- Holds two fibre-optic units down in their seats inside a small transceiver.
- Datum: the plane of the two optical axes, and the centre between them.
- Each unit has a neck 3.0 mm in diameter and 1.6 mm long between two 4.1 mm collars; necks 6.25 mm apart. The lower half of each neck lies in a fixed seat whose top is 0.15 mm below the datum.
- Sideways the shell leaves 5.4 mm either side of centre.
- From above, a soft pad 6 mm wide, centred, presses down once the lid closes. Its underside is 2.75 mm above the datum.
- It drops on from above, with no tools or screws. The units must not tilt.
- Yearly need: 100,000.

The block only has to be stiff, true to size and cheap, so it is a small zinc die casting, nickel plated. It is 1.5 mm thick, to drop between collars 1.6 mm apart, and 10.6 mm wide.

Two saddles open downward at 6.25 mm pitch. Their radius is 1.55 mm against the neck's 1.5 mm, and they touch at the crown of each neck, so the load is straight down. The saddles are plain arcs, 3.07 mm wide at the mouth, and the necks' round crowns guide the block on. Drawn from the die along its 1.5 mm thickness, so small a zinc casting can do without draft.

Its underside stops 0.15 mm above the axes, 0.3 mm clear of the fixed seat. The pad's force therefore always goes into the necks. The top lies at 2.75 mm, where the pad meets it, leaving 1.25 mm of metal over each neck. The upper corners are rounded by 0.8 mm.

CAD program (OpenSCAD, mm):

```openscad
// Optics retainer. The upper saddle of both necks; its origin lies on the optical axes' plane, midway between them. +Y is up, and Z runs along the axes.

$fn = 96;

HEIGHT = 8.5;
SINK_Z = 3; // underside of the transceiver's body; this, AXIS_Z and RETAINER_Z1 are heights in the transceiver, not from the datum
AXIS_Z = SINK_Z + HEIGHT / 2;
PLAY = 0.05;
CLEAR = 0.15;
PORT_Y = 6.25 / 2;
NECK_D = 3;
RETAINER_T = 1.5;
RETAINER_SIDE = 5.3;
RETAINER_Z1 = 10;
RETAINER_R = 0.8;
BOTH = [-1, 1];

module saddles() {
    for (side = BOTH)
        translate([side * PORT_Y, -PLAY])
            circle(r = NECK_D / 2 + PLAY);
}

module outline() {
    top = RETAINER_Z1 - AXIS_Z;
    hull() {
        translate([-RETAINER_SIDE, CLEAR])
            square([2 * RETAINER_SIDE, top - CLEAR - RETAINER_R]);
        for (side = BOTH)
            translate([side * (RETAINER_SIDE - RETAINER_R), top - RETAINER_R])
                circle(r = RETAINER_R);
    }
}

module retainer() {
    linear_extrude(height = RETAINER_T)
        difference() {
            outline();
            saddles();
        }
}

retainer();
```
